- It holds up a welding robot's torch cable, which hangs from a spring above the forearm.
- Datum is the top of a steel shelf, 6 mm thick, with a 15.5 mm hole. A bracket's 3 mm foot lies on the shelf, with a 14.5 mm hole in line.
- The bracket's upper flange, also with a 14.5 mm hole, ends 124 mm above the shelf. It steadies sideways, but gives way to a forward pull.
- The spring's eye, of 2.5 mm wire, hangs 275 mm out from the holes, 12° to the left of straight ahead, and 229 mm above the shelf.
- Under the shelf, a casting's roof lies about 33 mm below the datum.
- The shelf tilts forward and back with the robot. Someone may pull straight down on the spring with 200 N in any position; nothing may stay bent.
- Welding shop, indoors. 1,500 a year.

The holes admit a 14 mm rod. One bent bar gives both height and reach, with no weld to crack.

With the shelf tilted forward, the 200 N act at up to 350 mm from the upper nut and make 70 N m. In the full rod that is 260 MPa. The foot takes an M14 thread, so that nuts can grip shelf and bracket; at its 11.5 mm core the stress is about 460 MPa. Mild steel would stay bent, so I use 42CrMo4, quenched and tempered after bending to about 33 HRC.

The foot reaches 22 mm below the shelf's top. That is enough for the shelf and a full nut, and leaves 11 mm to the roof. The rod rises 251 mm in all, to the height of the eye.

The bend has a radius of 42 mm, three times the diameter, which a plain bender makes without flattening the bar. A 6 mm cross hole takes the spring's eye, and 10 mm of rod beyond its centre keeps the end from tearing out.

The model, in CadQuery:

```python
"""Hanger rod. z = 0 is the lower end of its foot, 22 mm below the shelf's top, and x points toward the spring's eye."""

import cadquery as cq

HANGER_D = 14
HANGER_RISE = 251
HANGER_REACH = 275
HANGER_BEND = 42
HANGER_EYE, HANGER_TIP = 6, 10  # the cross hole, and the rod beyond it

# Rises along z, then bends toward x.
path = (
    cq.Workplane("XZ")
    .moveTo(0, 0)
    .lineTo(0, HANGER_RISE - HANGER_BEND)
    .tangentArcPoint((HANGER_BEND, HANGER_RISE), relative=False)
    .lineTo(HANGER_REACH + HANGER_TIP, HANGER_RISE)
)
rod = cq.Workplane("XY").circle(HANGER_D / 2).sweep(path)

eye = (
    cq.Workplane("XZ", origin=(HANGER_REACH, 0, HANGER_RISE))
    .circle(HANGER_EYE / 2)
    .extrude(HANGER_D, both=True)
)

result = rod.cut(eye)
```
